- Holds one end of a belt conveyor's tail shaft on the outer face of a beam and lets the shaft be moved to square it.
- Datum: shaft axis; x runs toward the beam.
- Bearing housing on the inner face: 30 mm spigot, three M5 screws on a 28 mm radius, heads to lie flush outside.
- Beam: begins at x = 50, with two slots 20 mm above and below the axis. M6 screws sit at x = 82 and 124 in each.
- Adjustment: at least 10 mm each way. A jack screw pushes on the end toward the beam, 7 mm out from the beam's face.
- A hood is screwed down on the upper edge, 50 mm above the axis, by M5 screws at x = 20 and 75.
- Belt pull on this plate: 1,000 N.
- 30 a year.

The jack screw needs an edge to push on and the hood needs threads in another, so I make this a solid 12 mm plate of 6061-T6. It is milled from flat bar, 100 mm high, rounded about the shaft and square at 160 mm, where the jack bears.

Two slots, 78 x 6.6, take the M6 screws. They allow 13.7 mm outward and 15.7 mm inward. The 30 mm bore locates the housing, and three countersinks keep its screws flush.

The bearing's middle lies about 20 mm inside the plate's, so 1,000 N bends it with 20 N m. Across the slots that is about 10 MPa. The M5 threads in the upper edge are 11 mm deep and leave 3.5 mm of metal on each side.

CAD program (CadQuery, mm):

```python
"""Tail plate. Up is -y: the edge at y = -50 is the upper one, which takes the hood."""

import math
import cadquery as cq

SLOT_OFFSET = 20
PLATE_T, PLATE_H, PLATE_L = 12, 100, 160  # end plates: length from the shaft to the square end
PLATE_SLOT_X = 102
PLATE_SLOT_L = 78
HOUSING_SPIGOT = 30
HOUSING_SCREW_R = 28
HOOD_SCREW_X = (20, 75)
PITCH = {4: 0.7, 5: 0.8, 6: 1, 8: 1.25, 10: 1.5, 12: 1.75, 16: 2, 22: 1, 30: 1.5}
CLEAR = {4: 4.5, 5: 5.5, 6: 6.6, 8: 9, 10: 11, 12: 13.5}
SINK = 2.24


def tap(d, depth):
    """A blind thread, with the tap drill's hole and point under it."""
    core, deep = round(d - PITCH[d] + 0.01, 1), depth + 3 * PITCH[d]
    point = core / 2 / math.tan(math.radians(59))
    return (
        cq.Workplane("XY")
        .polyline([
            (0, 0),
            (d / 2, 0),
            (d / 2, depth),
            (core / 2, depth),
            (core / 2, deep),
            (0, deep + point),
        ])
        .close()
        .revolve(360, (0, 0), (0, 1))
    )


def end_plate():
    """What all end plates share. The shaft is the z axis, the beam lies toward +x, the inner face is z = 0."""
    return (
        cq.Workplane("XY")
        .moveTo(0, -PLATE_H / 2)
        .lineTo(PLATE_L, -PLATE_H / 2)
        .lineTo(PLATE_L, PLATE_H / 2)
        .lineTo(0, PLATE_H / 2)
        .threePointArc((-PLATE_H / 2, 0), (0, -PLATE_H / 2))
        .close()
        .extrude(PLATE_T)
        .faces(">Z")
        .workplane(origin=(0, 0, PLATE_T))
        .hole(HOUSING_SPIGOT)
        .pushPoints([(PLATE_SLOT_X, y) for y in (-SLOT_OFFSET, SLOT_OFFSET)])
        .slot2D(PLATE_SLOT_L, CLEAR[6])
        .cutThruAll()
        .polarArray(HOUSING_SCREW_R, 60, 360, 3)
        .cskHole(CLEAR[5], SINK * 5, 90)
    )


part = end_plate()
for x in HOOD_SCREW_X:
    part = part.cut(tap(5, 11).translate((x, -PLATE_H / 2, PLATE_T / 2)))

result = part
```
